- 2,000 a year. Closes the underside of a quadcopter's motor pod, carries its speed controller and holds a landing leg.
- Datum: pod axis, with z = 0 where the leg bears; x points outward along the arm.
- Pod skin: 1.5 mm thick, underside at z = 1, opening 46 mm across, flat out to 51 mm.
- Four posts come down inside to z = 4.2, on an 18.5 mm radius at 55°, 125°, 235° and 305°. They take 2.9 mm thread-forming screws with heads 5.5 mm wide and 2.4 mm high.
- Leg: a 35 mm collar bears on the underside; an M5 thread, 8 mm long in a 20 mm deep hole, lies on the axis. It is screwed on by hand.
- Speed controller: a board of 35 x 17 mm, taped down.
- Motor cooling air must leave through this piece.
- Load: a landing on one leg, 38 N. Outdoors.

The floor has to be a plug, a bracket and a grille at once, which suits a moulding in glass-filled nylon. A 52 mm flange bears on the skin from below and passes the landing load into it. A 45.7 mm spigot centres it in the opening.

The leg needs a strong male thread, so an M5 hexagon screw is moulded in. Its head lies in a central boss with 1.5 mm of nylon above it, and the hexagon stops it turning. 9.8 mm of thread stands out below.

The leg's collar passes over part of the floor's own screws, so their heads sink into recesses 2.6 mm deep. The air slots lie on a 19.4 mm radius, just outside the collar. They are 2.8 mm wide and run between the posts.

The boss and four ribs end at one height, 7.2 mm, and carry the controller with air beneath it.

The part in FreeCAD (millimetres):

```python
"""Pod floor."""

import math
import FreeCAD as App
import Part
from FreeCAD import Vector

DRAFT = 1
WALL = 1.5
LIP = 1  # thickness of the flange
POD_THROAT = 46
POD_FLANGE = 52
POST_R = 18.5
POST_Z = 4.2
POST_ANGLE = 55
AIR_SLOT_R, AIR_SLOTS = 19.4, ((0, 30), (90, 12), (270, 12))  # way and half angle
POD_FLOOR_T, POD_SCREW_Z, ESC_Z = 2.2, 2.6, 7.2


def polar(radius, angle):
    return Vector(radius * math.cos(math.radians(angle)), radius * math.sin(math.radians(angle)), 0)


POSTS = [polar(POST_R, way + side * POST_ANGLE) for way in (0, 180) for side in (-1, 1)]


def half_section(corners):
    """(radius, z) round a turned piece, with its chamfers cut."""
    spots = [Vector(c[0] / 2, 0, c[1]) for c in corners]
    points = []
    for k, (spot, corner) in enumerate(zip(spots, corners)):
        neighbours = spots[k - 1], spots[(k + 1) % len(spots)]
        points += [spot + (other - spot).normalize() * corner[2] for other in neighbours] if len(corner) > 2 else [spot]
    return points


def turned(corners):
    points = half_section(corners)
    profile = Part.Face(Part.makePolygon(points + points[:1]))
    return profile.revolve(Vector(0, 0, 0), Vector(0, 0, 1), 360)


def drafted(diameter, length, angle=DRAFT):
    """The diameter that a drafted boss has grown to after length."""
    return diameter + 2 * length * math.tan(math.radians(angle))


def make_leg_stud():
    shank = turned([(0, -12), (5, -12, 0.6), (5, 0), (0, 0)])
    corners = [polar(4 / math.cos(math.radians(30)), 60 * k) for k in range(6)]
    head = Part.Face(Part.makePolygon(corners + corners[:1])).extrude(Vector(0, 0, 3.5))
    return shank.fuse(head).removeSplitter()


def rectangle(length, width, centre):
    x, y = length / 2, width / 2
    corners = [centre + Vector(*c) for c in ((-x, -y, 0), (x, -y, 0), (x, y, 0), (-x, y, 0))]
    return Part.makePolygon(corners + corners[:1])


def make_rib(x, y):
    height = ESC_Z - LIP
    foot = rectangle(7, 1.1, Vector(x, y, LIP))
    top = rectangle(drafted(7, -height), drafted(1.1, -height), Vector(x, y, ESC_Z))
    return Part.makeLoft([foot, top], True, True)


def make_air_slot(way, half, width, height):
    """A slot with round ends along an arc about the origin."""
    start, end = way - half, way + half
    inner, outer = AIR_SLOT_R - width / 2, AIR_SLOT_R + width / 2
    start_tip = polar(AIR_SLOT_R, start) + polar(width / 2, start - 90)
    end_tip = polar(AIR_SLOT_R, end) + polar(width / 2, end + 90)
    arcs = [
        Part.Arc(polar(outer, start), polar(outer, way), polar(outer, end)),
        Part.Arc(polar(outer, end), end_tip, polar(inner, end)),
        Part.Arc(polar(inner, end), polar(inner, way), polar(inner, start)),
        Part.Arc(polar(inner, start), start_tip, polar(outer, start)),
    ]
    return Part.Face(Part.Wire([arc.toShape() for arc in arcs])).extrude(Vector(0, 0, height))


spigot, stud = POD_THROAT - 0.3, make_leg_stud()
dish = turned([(POD_FLANGE, 0), (POD_FLANGE, LIP), (spigot, LIP), (spigot, LIP + WALL + 0.5, 0.3), (spigot - 2.6, LIP + WALL + 0.5), (spigot - 2.8, POD_FLOOR_T), (12.4, POD_FLOOR_T),
               (drafted(12.4, POD_FLOOR_T - ESC_Z), ESC_Z), (0, ESC_Z), (0, 0)])

bosses = [Part.makeCone(4.2, 4.1, POST_Z - LIP, post + Vector(0, 0, LIP)) for post in POSTS]
for y in (-6.8, 6.8):  # the speed controller lies on these ribs
    bosses += [make_rib(x, y) for x in (-8.5, 8.5)]
floor = dish.multiFuse(bosses).removeSplitter()

# the ISO 4017 M5 stud is moulded in
floor = floor.cut(stud.translated(Vector(0, 0, POD_FLOOR_T)))
for post in POSTS:
    floor = floor.cut(Part.makeCylinder(3, POD_SCREW_Z, post))
    floor = floor.cut(Part.makeCylinder(3.1 / 2, POST_Z, post))
for way, half in (*AIR_SLOTS, (180, AIR_SLOTS[0][1])):  # cooling air leaves here
    floor = floor.cut(make_air_slot(way, half, 2.8, POST_Z))

result = floor.removeSplitter()
Part.show(result)
```
